Two battery cases and an equipment tray have to stand clear of the wet floor of a small electric vehicle's welded steel hull. We need the rail that carries them, one on each side, 120 a year. The floor is flat 3 mm steel from y = -1,135 to 1,160 mm, measured from the middle axle. The seat must lie 24 mm above it.

M6 screws, 12 mm long, come from above through 2 or 3 mm feet, on the rail's centre line at y = -783, -537, -3, 243, 795 and 1,092. Nobody can reach underneath once the rail is in. Six cross frames stand on the floor at y = -1,016, -824, -236, -44, 544 and 736, and will be notched over the rail. Each rail carries half of two 37 kg cases and of a tray of up to 15 kg, over rough ground.

The rail needs a flat seat, room for screw ends beneath it and two edges to weld to the floor. A channel with its open side down gives all three from one strip. It is laser cut and folded from 2 mm S235, which welds to the steel floor and is coated with it.

It is 56 mm wide and 24 mm high outside. With 4 mm outside bends the seat keeps 48 mm of flat. A 12 mm screw through a 2 mm foot ends 10 mm below the seat, 14 mm above the floor.

Six 8.7 mm holes take captive M6 nuts. They are pressed in before welding, because the underside is closed afterwards. The rail runs from y = -1,030 to 1,120, so it passes through all six frames and ends 28 mm behind the last screw.

CAD program (build123d, mm):

```python
"""Floor rail."""

import math
from functools import cache
from build123d import *

def cos(a):
    return math.cos(math.radians(a))


def corners_of(dx, dy, x=0, y=0):
    return [(x + i * dx / 2, y + j * dy / 2) for i in (-1, 1) for j in (-1, 1)]


SIDES = (1, -1)
AXLE_PITCH = 780
AXLES = (-AXLE_PITCH, 0, AXLE_PITCH)
MODULE, PINION_TEETH, IDLER_TEETH, WHEEL_TEETH = 4, 30, 31, 30  # 1:1, so that the wheel's torque goes to the hull and none of it swings the arm
IDLER_AT = MODULE * (PINION_TEETH + IDLER_TEETH) / 2
ARM = IDLER_AT + MODULE * (IDLER_TEETH + WHEEL_TEETH) / 2
ARM_ANGLE = 55  # below level, as the empty vehicle stands
PIVOTS = [y - ARM * cos(ARM_ANGLE) for y in AXLES]
SKIN = 2
FLOOR_RAIL_X, FLOOR_RAIL_W, FLOOR_RAIL_H, FLOOR_RAIL_Y = 200, 56, 24, (-1030, 1120)
PACK_Y = [y + 260 for y in PIVOTS[:2]]
PACK_FEET = corners_of(2 * FLOOR_RAIL_X, 246)
TRAY_SCREWS = [(s * FLOOR_RAIL_X, y) for s in SIDES for y in (795, 1092)]
CLINCH_HOLE = {3: 4.2, 5: 6.4, 6: 8.7}


def moved_by(spots, x, y):
    return [(a + x, b + y) for a, b in spots]


UNDER_TOP = (Align.CENTER, Align.CENTER, Align.MAX)


def outline(corners):
    """A polygon; a corner with a third number is rounded to that radius."""
    with BuildSketch() as sketch:
        Polygon(*[c[:2] for c in corners], align=None)
        for x, y, radius in [c for c in corners if len(c) == 3]:
            fillet(sketch.vertices().sort_by_distance((x, y, 0))[0], radius)
    return sketch.sketch


def inset(line, by):
    """The line that runs to the left of this one."""
    points = [Vector(*p) for p in line]
    lefts = [Vector(0, 0, 1).cross(b - a).normalized() for a, b in zip(points, points[1:])]
    pairs = zip([lefts[0], *lefts], [*lefts, lefts[-1]])
    return [tuple(p + (m + n) * (by / (1 + m.dot(n))))[:2] for p, (m, n) in zip(points, pairs)]


def strip(line, t):
    """The section of a folded sheet that lies to the left of the line; the inside radius is one thickness."""
    one, other = list(line), inset(line, t)
    for k in range(1, len(line) - 1):
        a, b, c = (Vector(*p) for p in line[k - 1:k + 2])
        left = (b - a).cross(c - b).Z > 0
        one[k], other[k] = (*one[k], 2 * t if left else t), (*other[k], t if left else 2 * t)
    return outline(one + other[::-1])


def holes(d, spots, on=Plane.XY, depth=None):
    with Locations(*[on * Pos(*p) for p in spots]):
        if depth:
            Cylinder(d / 2, depth, align=UNDER_TOP, mode=Mode.SUBTRACT)
        else:
            Hole(d / 2)


RAIL_NUTS = [y for pack in PACK_Y for x, y in moved_by(PACK_FEET, 0, pack) if x > 0] + [y for x, y in TRAY_SCREWS if x > 0]


@cache
def make_floor_rail():
    """A folded channel, open side down."""
    w = FLOOR_RAIL_W / 2
    with BuildPart() as part:
        section = strip([(w, 0), (w, FLOOR_RAIL_H), (-w, FLOOR_RAIL_H), (-w, 0)], SKIN)
        extrude(Plane.XZ.offset(-FLOOR_RAIL_Y[1]) * section, FLOOR_RAIL_Y[1] - FLOOR_RAIL_Y[0])
        holes(CLINCH_HOLE[6], [(0, y) for y in RAIL_NUTS])
    return part.part


result = make_floor_rail()
```
